This part closes the rear of a robot's body and carries its controls and deck hinges. Measure from the centre line, the outer face (y inward) and the floor's underside (z up).

- Side walls, 1.5 mm thick, have outer faces 196 mm apart. They end at y 2.3 up to z 24, and at y 4 above that.
- The floor's end and a 12 mm top frame, underside at z 158, also stop at y 2.3.
- Posts inside the walls have M5 threads facing sideways at y 73, z 41 and 126.
- A control tray, 180 × 67 mm inside and centred at z 63, meets the panel's back.
- Two hinges take M5 screws at x ±48 and ±90, z 137.5. Each passes 6 N m.
- Used outdoors in rain; the seams, bend reliefs and screws get a bead of polyurethane sealant at assembly. 100 a year.

Walls, frame and floor all end just behind one plane, so a folded channel can cover them. I use 2 mm 5052-H32, laser cut, bent and powder coated.

- The side returns go over the walls and run 83 mm deep, past the post screws at 73. They stand 196.6 mm apart inside. At 196 mm, just the width over the walls, they wouldn't slip on: some 0.08 mm of powder coat on each of the four meeting faces would make them 0.3 mm too tight. Now the coated faces keep 0.3 mm of play in all, and the post screws draw the returns in.
- They stop 0.3 mm under the top frame. The face continues to z 164 and covers 6 mm of the frame's edge.
- Below z 22 the face spreads into flat ears, 216 mm across, that cover the wall ends. A 2.5 mm relief parts them from the returns.
- The 180 × 67 mm window matches the tray, which is welded behind it.
- The hinge screws need threads in thin sheet, so 6.4 mm holes take clinch nuts. The outer holes end 3.1 mm from the bends, and are drilled after bending, so that they stay round.
- A tab 116 mm wide reaches 11 mm below the floor line.

The model, in OpenSCAD:

```openscad
// Rear panel. The front panel's blank, with the window of the control tray and the holes for the hinges' clinch nuts.

$fn = 96;

HEIGHT = 318;
CLEAR_5 = 5.5;
CLINCH_HOLE = 6.4;
DECK_L = 564;
DECK_T = 2;
DECK_UNDER = HEIGHT - DECK_T;
REST_H = 20;
HINGE_X = 69;
HINGE_Z = 288;
HINGE_PITCH = 42;
HINGE_DOWN = 24.5;
SPACER_T = 4;
SHEET = 2;
BEND_R = 2;
FLOOR_GAP = 0.3;
TUNNEL_X = 98;
RETURN_PLAY = 0.3;  // on each side, so that the returns slip over the walls when both are coated
SILL_Z = 126;
PANEL_Y = DECK_L / 2 - SPACER_T;
PANEL_TOP = 290;
RETURN_Y = 195;
EAR_X = 108;
EAR_TOP = 148;
TAB_X = 58;
TAB_Z = 115;
RELIEF = 2.5;
CORNER_R = 1;
RECESS_W = 180;
RECESS_H = 67;
CONTROL_Z = 189;
POST_SCREW_Z = [167, 252];
END_POST_Y = 205;
FRAME_T = 12;
FRAME_TOP = DECK_UNDER - REST_H;
FRAME_Z = FRAME_TOP - FRAME_T;
SIDES = [-1, 1];
eps = 0.01;

// An outline that is symmetric about x = 0, from its right half.
function mirrored(half) =
    concat(half, [for (i = [len(half) - 1 : -1 : 0]) [-half[i][0], half[i][1]]]);

// A trough from y = low to y = high, with its two lower corners rounded.
module trough(half_width, low, high, r) {
    hull() {
        for (s = SIDES)
            translate([s * (half_width - r), low + r]) circle(r);
        translate([-half_width, high - 1]) square([2 * half_width, 1]);
    }
}

// The face lies in y = 0 and looks toward -y; z = 0 is its lower edge beside the tab.
module front_panel() {
    flat = TUNNEL_X - BEND_R - 1;
    side = TUNNEL_X + RETURN_PLAY;
    ear = EAR_TOP - SILL_Z;
    top = PANEL_TOP - SILL_Z;
    back = PANEL_Y - RETURN_Y;

    difference() {
        union() {
            // the bent sheet with its returns
            translate([0, 0, ear + RELIEF])
                linear_extrude(FRAME_Z - FLOOR_GAP - EAR_TOP - RELIEF)
                    difference() {
                        trough(side + SHEET, 0, back, BEND_R + SHEET);
                        trough(side, SHEET, back + eps, BEND_R);
                    }
            // the face with its tab and ears
            translate([0, SHEET, 0])
                rotate([90, 0, 0])
                    linear_extrude(SHEET)
                        offset(r = CORNER_R) offset(delta = -CORNER_R)
                            polygon(mirrored([
                                [TAB_X, TAB_Z - SILL_Z], [TAB_X, 0],
                                [EAR_X, 0], [EAR_X, ear],
                                [flat, ear], [flat, top]
                            ]));
        }
        // post screws, through both returns
        for (z = POST_SCREW_Z)
            translate([0, PANEL_Y - END_POST_Y, z - SILL_Z])
                rotate([0, 90, 0])
                    cylinder(d = CLEAR_5, h = 2 * (side + SHEET + eps), center = true);
    }
}

difference() {
    front_panel();

    // window of the control tray
    translate([0, SHEET / 2, CONTROL_Z - SILL_Z])
        cube([RECESS_W, SHEET + 2 * eps, RECESS_H], center = true);

    // clinch nuts of the hinges
    for (s = SIDES, k = SIDES)
        translate([s * HINGE_X + k * HINGE_PITCH / 2, SHEET / 2, HINGE_Z - HINGE_DOWN - SILL_Z])
            rotate([90, 0, 0])
                cylinder(d = CLINCH_HOLE, h = SHEET + 2 * eps, center = true);
}
```
